- Closed float on the port side of a small survey boat, there to resist roll. Ten needed yearly.
- Datum: x outboard from the boat's centre line, y aft from its front, z up; the water is at z = 120 to 135.
- It sits on the hull's flat, upright side at x = 100, which runs from y = 290 to 545 and from z = 100 up.
- Two cones on that side, 6 mm across at the base and 2 mm high, at y = 360 and 470, z = 170.
- The superstructure overhangs it from z = 207.4 up.
- Room outboard: to x = 165.
- Water plane outside the hull's side: at least 4,500 mm², kept when the boat floats light.
- It is the widest point of the boat and touches walls first.
- Printer bed: 250 × 210 mm.

Roll stiffness comes from water plane far from the centre line. The float keeps its full section down to z = 124 and gives about 5,490 mm² there. At the light water line, z = 120, about 4,600 mm² remain.

It is PETG, printed hollow and top down, then sealed with epoxy. At 238 mm long it fits the bed in one piece. Below z = 124 the underside runs in at 45°, and a sloping fillet at the foot of the back wall closes the room in a ridge. The last layers therefore need no bridge.

Walls are mostly 1.4 to 2 mm. The back is 1.2 mm, since it is glued to the hull's side all over. Two 6.4 mm holes pass through it for the cones, and the glue joint closes them.

A rubbing belt stands out 7 mm from z = 158 to 182 and meets the wall first, at x = 145. Its overhang is supported from outside. A 1 mm square rim replaces a feather edge at the glue face.

The model, in FreeCAD:

```python
"""Port sponson."""

import FreeCAD as App
import Part
from FreeCAD import Vector

BILGE_Z = 100
SIDE_X = 100
THIN = 2  # height of the cones, and depth of the holes cut for them
FIT = 0.2
PEG_D, PEG_Z, PEG_Y = 6, 170, (360, 470)  # cones that locate the sponsons
SPONSON = [(86, 285), (129, 338), (138, 440), (129, 505), (86, 540)]
SPONSON_TOP = 207
SPONSON_BILGE = [(BILGE_Z, 28), (124, 4)]
SPONSON_LEVELS = [*SPONSON_BILGE, (150, 4), (156, 0), (193, 0), (SPONSON_TOP, 14)]  # height, inset
SPONSON_WALL, SPONSON_BACK = 1.6, 1.2  # the back is bonded to the hull's side
SPONSON_ROOM = [(102, 28.4), (125, 5.4), (149, 5.4), (154.5, -0.4), (160, -0.4), (165, -5), (180, -5), (180.4, SPONSON_WALL), (192.4, SPONSON_WALL), (SPONSON_TOP - SPONSON_WALL, 14.8)]
SPONSON_GABLE = 8  # a fillet at the foot of the back wall closes the room in a ridge, so that it prints without a bridge
SPONSON_ENDS = (296, 534)
SPONSON_LAND = 1  # a square rim on the glue face in place of a feather edge
SPONSON_STRAKES = [(147, 158, 2), (158, 182, 7)]  # from, to, how far it stands out
UP = Vector(0, 0, 1)
PORT = Vector(1, 0, 0)
FAR = 1000


def both(half):
    """An outline from its port half."""
    return [*half, *[(-x, y) for x, y in reversed(half)]]


def plan(half, z, inset=0):
    """The outline at a height, with its sides moved inwards and its corners kept sharp."""
    points = [Vector(x, y, z) for x, y in both(half)]
    corners = []
    for i, point in enumerate(points):
        before = (point - points[i - 1]).normalize()
        after = (points[(i + 1) % len(points)] - point).normalize()
        inwards = UP.cross(before + after)
        corners.append(point + inwards * (inset / (1 + before.dot(after))))
    return Part.makePolygon([*corners, corners[0]])


def between(body, start, end):
    """The part of a body between two stations."""
    return body.common(Part.makeBox(FAR, end - start, FAR, Vector(0, start, 0)))


def with_land(body, back):
    """The part of a body outboard of its back, with a square rim there."""
    body = body.common(Part.makeBox(FAR, FAR, FAR, Vector(back + SPONSON_LAND, 0, 0)))
    face = min(body.Faces, key=lambda f: f.CenterOfMass.x)
    return body.fuse(face.extrude(PORT * -SPONSON_LAND)).removeSplitter()


def lengthwise(body):
    """Turns the part so that x runs aft and y inboard, with z still up; for printing it is then laid on its top."""
    return body.rotated(Vector(0, 0, 0), UP, -90)


def make_port_sponson():
    """A closed float; the hull's cones enter its two holes."""
    void = Part.makeLoft([plan(SPONSON, z, inset) for z, inset in SPONSON_ROOM], True, True)
    void = with_land(void, SIDE_X + SPONSON_BACK)
    foot = Vector(SIDE_X + SPONSON_BACK + SPONSON_GABLE, 0, SPONSON_ROOM[0][0])
    reach = 2 * SPONSON_GABLE
    corners = [foot + Vector(x, 0, z) for x, z in [(reach, -reach), (-reach, reach), (-reach, -reach), (reach, -reach)]]
    gable = Part.Face(Part.makePolygon(corners)).extrude(Vector(0, FAR, 0))
    void = void.cut(gable)

    sponson = Part.makeLoft([plan(SPONSON, z, inset) for z, inset in SPONSON_LEVELS], True, True)
    for low, high, out in SPONSON_STRAKES:
        strake = Part.Face(plan(SPONSON, low, -out)).extrude(UP * (high - low))
        sponson = sponson.fuse(strake).removeSplitter()
    sponson = with_land(sponson, SIDE_X)
    sponson = sponson.cut(between(void, SPONSON_ENDS[0] + SPONSON_WALL, SPONSON_ENDS[1] - SPONSON_WALL))
    for y in PEG_Y:
        sponson = sponson.cut(Part.makeCylinder(PEG_D / 2 + FIT, THIN, Vector(SIDE_X, y, PEG_Z), PORT))
    return lengthwise(between(sponson, *SPONSON_ENDS).removeSplitter())


result = make_port_sponson()
Part.show(result)
```
